- Closes the back of a robot joint and takes heat from its transistors.
- Datum: the housing's rear face; depths run forward. Angles seen from the rear, from one bus socket.
- Housing: 46.5 mm bore with corner pockets, 16 mm openings in the wall for the bus sockets at 0° and 180°, a notch at 90°, and radial M1.6 screws at 45° and every 90°, 2.2 mm deep.
- Transistors: a row 22.6 x 3.3 mm, centred 10.5 mm from the axis at 270°, tops at 4.4 mm. A soft 2 mm pad goes between and wants 0.45 mm of squeeze.
- Two bus sockets, 13.6 mm wide, at 0° and 180°, and a motor plug near 90° all come up to 0.2 mm.
- In front of the radial screws, other screw heads reach 4.6 mm.
- Mounting bolts: 5.5 mm heads on a 55 mm circle at 35.5° and every 90°; the cover comes off with them in place.
- Dry rooms. 3,000 a year.

The connectors come within 0.2 mm of the rear face, so the cover has to be thin over them and deep elsewhere. It is milled from 7075-T6 plate, inside first, and anodised. A 0.5 mm lip rests on the housing, and a 1 mm spigot locates it in the bore. The spigot is cut away over both sockets and the motor plug, which leaves only the lip there, the cover's weakest area.

A 22.5 x 4.5 mm rib reaches 2.85 mm down and squeezes the pad to 1.55 mm. It must land on the transistors, so a tongue at 90° lets the cover on only one way round. Four posts, 3.8 mm deep, give the radial screws their threads and stop 0.8 mm above the screw heads below. Cut-outs of 5.8 mm at the corners let the cover lift past the mounting bolts.

The part in FreeCAD (millimetres):

```python
"""Rear cover. z = 0 is the housing's rear face, on which the lip rests; +z is toward the rear, so depths are negative."""

import FreeCAD as App
import Part
from FreeCAD import Vector
from math import cos, radians, sin, sqrt

LENGTH = 47.4
HOUSING_L = 46
CORNER_D = 60
BOLT_CIRCLE, DIAGONAL, FLANK_ANGLE = 55, 45, 9.5
BOLT_HEAD_ROOM = 5.8  # for an ISO 4762 M3 head on the rear face
WINDOW_W = 16
COVER_SCREW_M = 1.6
COVER_SCREW_AT = 43.8
FLANGE_PROUD = 0.9
OUTPUT_FACE, INPUT_FACE = 8, 3
WASHER_T = 0.2
END_PLAY = 0.05
SUN_WASHER_T = 0.5
SUN_WASHER_SUNK = 0.3
MAIN_W = 5
LIP_T = 1.4
MAIN_SETBACK = 0.1
CAGE_PLATE_T = 2.5
POST_H = OUTPUT_FACE + 2 * (WASHER_T + END_PLAY)
CARRIER_T = 2.8
THRUST_PLATE_T = 0.3
BORE_D = 46.5
EAR_ANGLE, EAR_R, EAR_SPAN, POCKET_R, EAR_ROOT_R = 57, 24.8, 5, 2.6, 1.6
EAR_PLAY = 0.05
PARTITION_T = 1.2
STACK = 8
END_TURN = 1.3
END_TURN_GAP = 0.6
WEB_T = 0.9
WEB_GAP = 0.4
ENCODER_T = 0.9
ENCODER_GAP = 0.6
BOARD_T = 1.2
FET_T = 1
FET_ROW = -10.5
PAD_L, PAD_W, PAD_R, PAD_T, PAD_SQUEEZE = 22.5, 4.5, 0.5, 2, 0.45
COVER_D, COVER_T, COVER_OVERLAP, TAB_REACH = 48, 1.5, 0.3, 24.1
COVER_POST_H, COVER_THREAD_TO, CHANNEL_START, PHASE_ROOM = 3.8, 44, 11.4, 0.6
COVER_KEY_ANGLE = 90
COVER_KEY_AT = 21.5
COVER_KEY_R = 2.4
PHASE_W = 11.5
PHASE_L = 9
PHASE_GRIP = 5
PHASE_MOUTH = (1.1, 12.75)  # it looks along +x
RING_AT = LIP_T
FRONT_MAIN_AT = RING_AT + MAIN_SETBACK
CAGE_AT = FRONT_MAIN_AT + MAIN_W
REAR_MAIN_AT = CAGE_AT + POST_H
CAGE_PLATE_END = REAR_MAIN_AT + CAGE_PLATE_T
SUN_WASHER_AT = CAGE_PLATE_END - SUN_WASHER_SUNK
CARRIER_AT = SUN_WASHER_AT + SUN_WASHER_T + 2 * END_PLAY
INPUT_PLANET_AT = CARRIER_AT + CARRIER_T + WASHER_T + END_PLAY
THRUST_PLATE_AT = INPUT_PLANET_AT + INPUT_FACE + END_PLAY
PARTITION_AT = THRUST_PLATE_AT + THRUST_PLATE_T
STACK_AT = PARTITION_AT + PARTITION_T + END_TURN_GAP + END_TURN
WEB_AT = STACK_AT + STACK + END_TURN + WEB_GAP
BELL_END = WEB_AT + WEB_T
BOARD_AT = BELL_END + ENCODER_GAP + ENCODER_T
BOARD_TOP = BOARD_AT + BOARD_T
PAD_AT = BOARD_TOP + FET_T
COVER_LIP_T = LENGTH - FLANGE_PROUD - HOUSING_L
RIB_H = HOUSING_L - (PAD_AT + PAD_T - PAD_SQUEEZE)


def polar(r, angle):
    return r * cos(radians(angle)), r * sin(radians(angle))


def around(circle, count, start=0):
    """The points of a hole circle."""
    return [polar(circle / 2, start + k * 360 / count) for k in range(count)]


def line(start, end):
    return Part.LineSegment(start, end).toShape()


def arc(start, end, centre):
    """The shorter arc between two points."""
    a, b = start - centre, end - centre
    middle = centre + (a + b).normalize() * a.Length
    return Part.Arc(start, middle, end).toShape()


def rounded_rectangle(length, width, r, x=0, y=0):
    """A face centred on x, y."""
    a, b = length / 2, width / 2
    points = [
        Vector(a, r - b), Vector(a, b - r),
        Vector(a - r, b), Vector(r - a, b),
        Vector(-a, b - r), Vector(-a, r - b),
        Vector(r - a, -b), Vector(a - r, -b),
    ]
    centres = [Vector(a - r, b - r), Vector(r - a, b - r), Vector(r - a, r - b), Vector(a - r, r - b)]
    edges = []
    for k in range(4):
        edges.append(line(points[2 * k], points[2 * k + 1]))
        edges.append(arc(points[2 * k + 1], points[(2 * k + 2) % 8], centres[k]))
    return Part.Face(Part.Wire(edges)).translated(Vector(x, y, 0))


def down(outline, depth):
    """A prism from z = 0 down."""
    return outline.translated(Vector(0, 0, -depth)).extrude(Vector(0, 0, depth))


def in_corner(out, across, angle=EAR_ANGLE):
    """A spot in a corner pocket, out from the axis along the given angle, and across it."""
    return App.Rotation(Vector(0, 0, 1), angle).multVec(Vector(out, across, 0))


EAR_ANGLES = [EAR_ANGLE + 90 * k for k in range(4)]
WIDE_EARS = {angle: [0, -EAR_SPAN] for angle in EAR_ANGLES}
CORNER_ANGLES = [DIAGONAL + 90 * k for k in range(4)]
BOLT_SPOTS = around(BOLT_CIRCLE, 4, DIAGONAL - FLANK_ANGLE)
EAR_SCREW_SPOTS = [in_corner(EAR_R, -EAR_SPAN, angle) for angle in EAR_ANGLES]


def eared(d, ears, root_r):
    """A circle with filleted ears; each has its angle, one or two spots across it, corner radius and reach."""
    root_at = d / 2 + root_r
    outlines, feet = [], []
    for angle, spots, r, reach in sorted(ears):
        if len(spots) > 1:
            low, high = min(spots), max(spots)
            roots = [Vector(sqrt(root_at ** 2 - y ** 2), y) for y in (low - r - root_r, high + r + root_r)]
            start, end = Vector(roots[0].x, low - r), Vector(roots[1].x, high + r)
            corners = [Vector(reach, low - r), Vector(reach + r, low), Vector(reach + r, high), Vector(reach, high + r)]
            ear = [
                line(start, corners[0]),
                arc(corners[0], corners[1], Vector(reach, low)),
                line(corners[1], corners[2]),
                arc(corners[2], corners[3], Vector(reach, high)),
                line(corners[3], end),
            ]
        else:
            # a low tongue: the fillets run straight into its round tip
            tip = Vector(reach, 0)
            x = (root_at ** 2 + reach ** 2 - (r + root_r) ** 2) / (2 * reach)
            y = sqrt(root_at ** 2 - x ** 2)
            roots = [Vector(x, -y), Vector(x, y)]
            start, end = [tip + (root - tip) * (r / (r + root_r)) for root in roots]
            ear = [arc(start, end, tip)]
        first, last = [root * (d / 2 / root_at) for root in roots]
        ear = [arc(first, start, roots[0])] + ear + [arc(end, last, roots[1])]
        outlines.append([edge.rotated(Vector(0, 0, 0), Vector(0, 0, 1), angle) for edge in ear])
        feet.append((in_corner(first.x, first.y, angle), in_corner(last.x, last.y, angle)))
    edges = []
    for k, ear in enumerate(outlines):
        edges.append(arc(feet[k - 1][1], feet[k][0], Vector(0, 0, 0)))
        edges += ear
    return Part.Face(Part.Wire(edges))


def cover_key(r):
    """The one tongue that lets the cover on only the right way round."""
    return COVER_KEY_ANGLE, [0], r, COVER_KEY_AT


def cover_lip():
    ears = [(angle, spots, POCKET_R + COVER_OVERLAP, EAR_R + 2 * COVER_OVERLAP) for angle, spots in WIDE_EARS.items()]
    ears.append(cover_key(POCKET_R + COVER_OVERLAP))
    for angle in (0, 180):
        ears.append((angle, [-WINDOW_W / 2, WINDOW_W / 2], COVER_OVERLAP, TAB_REACH - COVER_OVERLAP))
    return eared(COVER_D, ears, EAR_ROOT_R)


def cover_spigot():
    ears = [(angle, spots, POCKET_R - EAR_PLAY, EAR_R) for angle, spots in WIDE_EARS.items()]
    ears.append(cover_key(COVER_KEY_R))
    return eared(BORE_D - 2 * EAR_PLAY, ears, EAR_ROOT_R)


def cover_channels():
    at = CHANNEL_START + COVER_D / 2
    return [rounded_rectangle(COVER_D, WINDOW_W, EAR_ROOT_R, x) for x in (at, -at)]


def phase_room():
    """In the cover, over the phase socket and its plug."""
    return rounded_rectangle(
        PHASE_L + PHASE_GRIP + 2 * PHASE_ROOM, PHASE_W + 2 * PHASE_ROOM, EAR_ROOT_R,
        PHASE_MOUTH[0] + (PHASE_GRIP - PHASE_L) / 2, PHASE_MOUTH[1])


def cover_rib():
    return rounded_rectangle(PAD_L, PAD_W, PAD_R, 0, FET_ROW)


cover = down(cover_spigot(), COVER_T - COVER_LIP_T)
# a channel over each bus socket, and room for the phase plug
for channel in cover_channels():
    cover = cover.cut(down(channel, COVER_T))
cover = cover.cut(down(phase_room(), COVER_T))
cover = cover.fuse(cover_lip().extrude(Vector(0, 0, COVER_LIP_T))).removeSplitter()
# rib that takes the transistors' heat, and a post for each radial screw
cover = cover.fuse(down(cover_rib(), RIB_H)).removeSplitter()
posts = [
    Part.makeCylinder(POCKET_R - EAR_PLAY, COVER_POST_H + COVER_LIP_T - COVER_T, Vector(spot.x, spot.y, -COVER_POST_H))
    for spot in EAR_SCREW_SPOTS
]
cover = cover.multiFuse(posts).removeSplitter()
for a in CORNER_ANGLES:
    cover = cover.cut(Part.makeCylinder(
        COVER_SCREW_M / 2, (CORNER_D - COVER_THREAD_TO) / 2,
        Vector(*polar(COVER_THREAD_TO / 2, a), COVER_SCREW_AT - HOUSING_L), Vector(*polar(1, a), 0)))
# it lifts off past the heads of the mounting bolts
for x, y in BOLT_SPOTS:
    cover = cover.cut(Part.makeCylinder(BOLT_HEAD_ROOM / 2, 2 * COVER_POST_H + 2, Vector(x, y, -COVER_POST_H - 1)))

result = cover.removeSplitter()
Part.show(result)
```
